Design one link of a track for a small indoor robot. All links are alike and hinge on 1.75 mm plastic pins at 12.7 mm pitch. Each robot takes 52, so we need 1,300 a year, and there's no money for a mould.

Both wheels are 9.4 mm wide with a rim radius of 18.3 mm. They have ten round gaps, 3.5 mm in radius, centred on a 41.1 mm circle, and the hinges must drop into these and take the drive there. On the wheels neighbouring links bend by 36 degrees.

The floor is 4.2 mm below the hinge line on the lower run. Measured from the track's middle, the hull's side is 12.1 mm away, and the track must not wander into it. The greatest pull is 4.9 N. It should be possible to take out any single link.

One end is a wide tongue with a 6.6 mm barrel, which fits the wheels' 7 mm gaps and takes the drive. The other is a fork with a 10 mm gap for the next link's 9.4 mm tongue.

On the wheel, the middle of a link stands 19.5 mm from the axle. Its inner face is 1.1 mm nearer, so it clears the 18.3 mm rim by 0.1 mm while the barrels are centred in their gaps. They can sink 0.2 mm deeper, and a link then rests on the rim; the barrels still take the drive. Two lugs start 5.4 mm from the middle and leave 0.7 mm beside the wheel. With a link 22 mm wide, the hull is 1.1 mm away, so the lugs touch the wheel first.

I print it solid in PLA on its flat pad; a ramp carries the barrel as it rises. The bores are drilled in a jig, 1.8 mm in the fork and 2.0 in the tongue, because the pitch depends on them. Pin play adds 0.15 mm when the track is taut, so the tongue's bore sits 0.1 mm back.

CAD program (OpenSCAD, mm):

```openscad
/* Track link, drawn upside down: the pad that meets the floor faces up (+z).

The origin is on the fork's hinge line, in the track's middle, and the tongue points along x.
*/

$fn = 96;
eps = 0.01;

RIGHT = -1;
LEFT = 1;
SIDES = [RIGHT, LEFT];
PITCH = 12.7;
TRACK_W = 22;
PAD_Z = 4.2;
INNER_Z = -1.1;
PAD_EDGE = 0.3;
PAD_FROM = 0.4;
PAD_TO = 8.9;
CROTCH = 3.7;
TONGUE_PAD_TO = 12.2;
TONGUE_W = 9.4;
FORK_GAP = 10;
FORK_R = 2.1;
BARREL_R = 3.3;
LUG = [[1.6, 0], [1.6, -3], [2.9, -4.4], [7.2, -4.4], [8.6, -2.9], [8.6, -1.3], [7.8, 0]];
LUG_SETBACK = 1.7;
LUG_ROOT_Y = 5.4;
LUG_TIP_Y = 6.3;
FORK_BORE = 1.8;
TONGUE_BORE = 2;
BORE_MOUTH = 0.3;
TONGUE_BORE_X = PITCH - 0.1;  // set back by most of the pin's play, so that the taut track keeps within 0.05 mm of the wheels' pitch

edge_y = TRACK_W / 2;
fork_w = edge_y - FORK_GAP / 2;

// Extrudes an XZ profile along y, centred.
module across(width) {
    rotate([90, 0, 0])
        linear_extrude(width, center = true)
            children();
}

// A block up to the pad's face, with that face's edges chamfered.
module pad(from, to, width, bottom) {
    hull() {
        translate([from, -width / 2, bottom])
            cube([to - from, width, PAD_Z - PAD_EDGE - bottom]);
        translate([from + PAD_EDGE, PAD_EDGE - width / 2, bottom])
            cube([to - from - 2 * PAD_EDGE, width - 2 * PAD_EDGE, PAD_Z - bottom]);
    }
}

module fork_and_web() {
    for (side = SIDES)
        translate([0, side * (edge_y + FORK_GAP / 2) / 2, 0]) {
            pad(PAD_FROM, PAD_TO, fork_w, 0);
            across(fork_w) circle(FORK_R);
        }
    pad(CROTCH, PAD_TO, TRACK_W, 0);
}

// Its barrel takes the sprocket's pull.
module tongue() {
    heel = [TONGUE_PAD_TO - PITCH, PAD_Z - 2 * PAD_EDGE];  // a ramp from the pad carries the barrel as it is printed
    touch = atan2(heel.y, heel.x) - acos(BARREL_R / norm(heel));

    pad(CROTCH, TONGUE_PAD_TO, TONGUE_W, INNER_Z);
    translate([PITCH, 0, 0])
        across(TONGUE_W) {
            circle(BARREL_R);
            polygon([
                [heel.x - eps, 0],
                BARREL_R * [cos(touch), sin(touch)],
                heel,
                [heel.x - eps, heel.y]
            ]);
        }
}

// They guide the wheel between them.
module lugs() {
    tip = min([for (p = LUG) p.y]);
    root = [LUG[len(LUG) - 1], LUG[0]];

    difference() {
        across(2 * (edge_y - LUG_SETBACK))
            polygon(concat(LUG, [for (p = root) [p.x, eps]]));
        rotate([90, 0, 90])
            linear_extrude(PITCH)
                polygon([
                    [LUG_ROOT_Y, 2 * eps],
                    [-LUG_ROOT_Y, 2 * eps],
                    [-LUG_ROOT_Y, tip / 2],
                    [-LUG_TIP_Y, tip],
                    [-LUG_TIP_Y, tip - eps],
                    [LUG_TIP_Y, tip - eps],
                    [LUG_TIP_Y, tip],
                    [LUG_ROOT_Y, tip / 2]
                ]);
    }
}

module bores() {
    across(TRACK_W + 2 * eps) {
        circle(d = FORK_BORE);
        translate([TONGUE_BORE_X, 0]) circle(d = TONGUE_BORE);
    }
}

// A cone that widens along side * y, up to its mouth at the origin.
module lead_in(bore, side) {
    rotate([-90 * side, 0, 0])
        translate([0, 0, -BORE_MOUTH - eps])
            cylinder(h = BORE_MOUTH + 2 * eps, r1 = bore / 2 - eps, r2 = bore / 2 + BORE_MOUTH + eps);
}

difference() {
    union() {
        fork_and_web();
        tongue();
        lugs();
    }
    bores();
    for (side = SIDES) {  // lead-ins for the pin; its ends are spread into the outer two
        translate([0, side * edge_y, 0]) lead_in(FORK_BORE, side);
        translate([0, -side * FORK_GAP / 2, 0]) lead_in(FORK_BORE, side);
        translate([TONGUE_BORE_X, side * TONGUE_W / 2, 0]) lead_in(TONGUE_BORE, side);
    }
}
```
